- Keeps water out of the battery bay in the underside of a robotic mower, which is hosed down.
- Datum: the middle of the bay.
- The bay's opening is 78 x 140 mm. The hatch has a raised lip of 77.4 x 139.4 with 5 mm corners, which enters the opening.
- Hatch and chassis are flat plastic round the opening. Stops hold them 2.7 mm apart: Ø9, at ±27 mm across and ±84 along.
- The hatch itself is 94 mm wide and 182 long.
- Four screws close it, by hand. It is opened now and then for the battery and must seal again.
- Needed: 30,000 a year.

Moulded faces are never quite flat, so the seal has to be soft and give a good deal. Closed-cell EPDM foam does that, takes up hardly any water and stands weather. A flat ring needs only a steel-rule die.

The sheet is 4 mm thick. The stops close it to 2.7, a squeeze of a third, which is the same however hard the screws are driven. The inside is cut to the lip's outline, 77.4 x 139.4 with 5 mm corners, so the lip places the ring during assembly. The outside is 92 x 154 with 9 mm corners. That makes a band 7.3 mm wide, stays within the hatch and ends 2.5 mm short of the stops, so foam can't get under them.

The model, in CadQuery:

```python
"""Hatch gasket."""

import cadquery as cq

BAY = (78, 140)
GASKET = 4


def oblong(length, width, r):
    """A plate of the gasket's thickness with its upright corners rounded by r."""
    return cq.Workplane("XY").rect(length, width).extrude(GASKET).edges("|Z").fillet(r)


gasket = oblong(BAY[0] + 14, BAY[1] + 14, 9).cut(oblong(BAY[0] - 0.6, BAY[1] - 0.6, 5))

result = gasket
```
